Each side of our pipe crawler has a row of five meshing gears that links its axles. I want one gear for all ten places.

Centres are 78 mm apart. Six gears sit on 15 mm axles with a key 5 mm wide and 10 mm long, which stands 2 mm out of the shaft. Four run as idlers on a bronze bush, 15.04 mm outside and 10 mm long, pressed into the same bore.

Measured along the axle from the inner bearing's face, the shaft's collar is at 11.2 mm. The housing's bosses end 0.2 mm before the datum, and the cover's floor is at 11.3 mm. The room round each centre has a radius of 42 mm.

Peak torque is 14.5 N m at 20 rpm, in grease. People carry the machine, so keep each gear under 250 g. Yearly need: 1,200.

Two equal gears at 78 mm need a 78 mm pitch circle: module 1.5 with 52 teeth. The 81 mm tip circle stays inside the 42 mm radius.

The tooth force is 14.5/0.039 = 372 N. Over a 10 mm face that bends the teeth at 372/(10 x 1.5 x 0.41) = 60 MPa, so wear decides the material: 16MnCr5, hobbed soft and case-hardened, with the bore ground last. The key presses on the hub with 1,933/(2 x 10) = 97 MPa.

A solid gear would weigh about 360 g. A dish from one side leaves a 3.5 mm web, and six 18 mm holes bring the gear to about 170 g. The hub is 11 mm wide, 0.5 mm proud on each side, so the teeth stay off the housing. The idlers keep the unused keyway, which saves a second part.

The part in build123d (millimetres):

```python
"""Spur gear. The origin is in its middle: the inner bearing's face lies at z = -5.5, and +z points to the cover."""

import math
from typing import NamedTuple
from build123d import *

DOWN = (0, 0, -1)
COARSE = {1.6: 0.35, 2: 0.4, 2.5: 0.45, 3: 0.5, 4: 0.7, 5: 0.8, 6: 1, 8: 1.25}


class Bore(NamedTuple):
    """A hole that starts at a point and runs one way. kind: drill, flat (flat bottom), ream, seat (bored, H7) or tap."""
    at: tuple
    way: tuple
    d: float
    depth: float
    kind: str = "drill"
    through: bool = False
    mouth: float = 0  # diameter of a 90 degree countersink or lead-in
    fine: float = 0  # pitch of a fine thread

    @property
    def pitch(self):
        return self.fine or COARSE[self.d]

    def point(self, depth):
        return tuple(a + w * depth for a, w in zip(self.at, self.way))


def drill(bores):
    """Cuts the holes into the part that is being built."""
    tools = []
    for b in bores:
        r, sink = b.d / 2, max(b.mouth - b.d, 0) / 2
        steps = [(0, 0), (r + sink, 0), *[(r, sink)] * (sink > 0), (r, b.depth)]
        if b.kind == "tap" and not b.through:
            steps += [(r - b.pitch / 2, b.depth), (r - b.pitch / 2, b.depth + 2 * b.pitch)]
        if b.kind == "ream" and not b.through:
            steps += [(r - 0.1, b.depth), (r - 0.1, b.depth + 0.6)]
        section = Face(Wire.make_polygon([(x, 0, z) for x, z in (*steps, (0, steps[-1][1]))]))
        tools.append(Solid.revolve(section, 360, Axis.Z).moved(Plane(b.at, z_dir=b.way).location))
    add(tools, mode=Mode.SUBTRACT)


def chamfered(points):
    """The corners of an outline; a third number on a point is its chamfer."""
    out = []
    for before, point, after in zip([points[-1], *points], points, [*points[1:], points[0]]):
        if len(point) == 2:
            out.append(point)
            continue
        for other in (before, after):
            share = point[2] / math.dist(point[:2], other[:2])
            out.append((point[0] + (other[0] - point[0]) * share, point[1] + (other[1] - point[1]) * share))
    return out


def turn(profile, axis=Axis.Z, mode=Mode.ADD):
    """Revolves a profile of (diameter, place along the axis[, chamfer]) about Z or Y."""
    with BuildSketch(Plane.XY if axis == Axis.Y else Plane.XZ) as section:
        with BuildLine():
            Polyline(chamfered([(p[0] / 2, *p[1:]) for p in profile]), close=True)
        make_face()
    revolve(section.sketch, axis, mode=mode)


def sleeve(bore, outside, start, end, edge=0):
    corner = (edge,) if edge else ()
    return [(bore, start), (outside, start, *corner), (outside, end, *corner), (bore, end)]


def slab(shape, plane, start, end, mode=Mode.ADD):
    """Extrudes a flat sketch between two heights over a plane."""
    faces = [plane.offset(start).location * f for f in shape.faces()]
    extrude(faces, amount=end - start, dir=plane.z_dir, mode=mode)


def polar(r, degrees):
    return r * math.cos(math.radians(degrees)), r * math.sin(math.radians(degrees))


def bolt_circle(d, count, first=45):
    return [polar(d / 2, first + 360 * k / count) for k in range(count)]


def flank(module, teeth, backlash):
    """Root, pitch and tip of a 20 degree involute flank: (radius, angle from the tooth's middle in radians)."""
    pitch_r = module * teeth / 2
    base_r = pitch_r * math.cos(math.radians(20))
    involute = lambda r: math.tan(a := math.acos(min(base_r / r, 1))) - a
    half = (math.pi * module / 2 - backlash) / 2 / pitch_r
    return [(r, half + involute(pitch_r) - involute(r)) for r in (pitch_r - 1.25 * module, pitch_r, pitch_r + module)]


def toothed(module, teeth, backlash):
    """The outline of a spur gear, with a tooth on its first axis."""
    side = flank(module, teeth, backlash)
    spot = lambda k, r, a: polar(r, math.degrees(a) + 360 * k / teeth)
    with BuildSketch() as shape:
        with BuildLine():
            for k in range(teeth):
                rising, falling = [spot(k, r, -a) for r, a in side], [spot(k, r, a) for r, a in side[::-1]]
                ThreePointArc(*rising)
                Line(rising[-1], falling[0])
                ThreePointArc(*falling)
                Line(falling[-1], spot(k + 1, side[0][0], -side[0][1]))
        make_face()
    return shape.sketch


def keyway(width, top, start, end):
    with Locations((top / 2, 0, (start + end) / 2)):
        Box(top, width, end - start, mode=Mode.SUBTRACT)


PLAN = Plane.XY
GEAR_MODULE, GEAR_TEETH, BACKLASH = 1.5, 52, 0.1
AXLE_D = 15
GEAR_HUB_W = 11
GEAR_W = 10
GEAR_HUB_D = 19
GEAR_HOLE_D, GEAR_HOLE_CIRCLE, GEAR_HOLES, GEAR_DISH, GEAR_DISH_R, GEAR_WEB = 18, 46, 6, (26, 66), 0.5, 3.5
AXLE_KEY = 5
AXLE_KEY_TOP = 9.8
SPUR_GEAR_BORES = [Bore((x, y, GEAR_WEB - GEAR_W / 2), DOWN, GEAR_HOLE_D, GEAR_WEB, through=True) for x, y in bolt_circle(GEAR_HOLE_CIRCLE, GEAR_HOLES, 30)]

with BuildPart() as gear:
    slab(toothed(GEAR_MODULE, GEAR_TEETH, BACKLASH), PLAN, -GEAR_W / 2, GEAR_W / 2)
    Cylinder(GEAR_HUB_D / 2, GEAR_HUB_W)
    turn(sleeve(*GEAR_DISH, GEAR_WEB - GEAR_W / 2, GEAR_W), mode=Mode.SUBTRACT)
    fillet(gear.edges().filter_by(GeomType.CIRCLE).filter_by_position(Axis.Z, GEAR_WEB - GEAR_W / 2 - 0.1, 0), GEAR_DISH_R)
    Hole(AXLE_D / 2)
    keyway(AXLE_KEY, AXLE_KEY_TOP, -GEAR_HUB_W, GEAR_HUB_W)
    drill(SPUR_GEAR_BORES)

result = gear.part
```
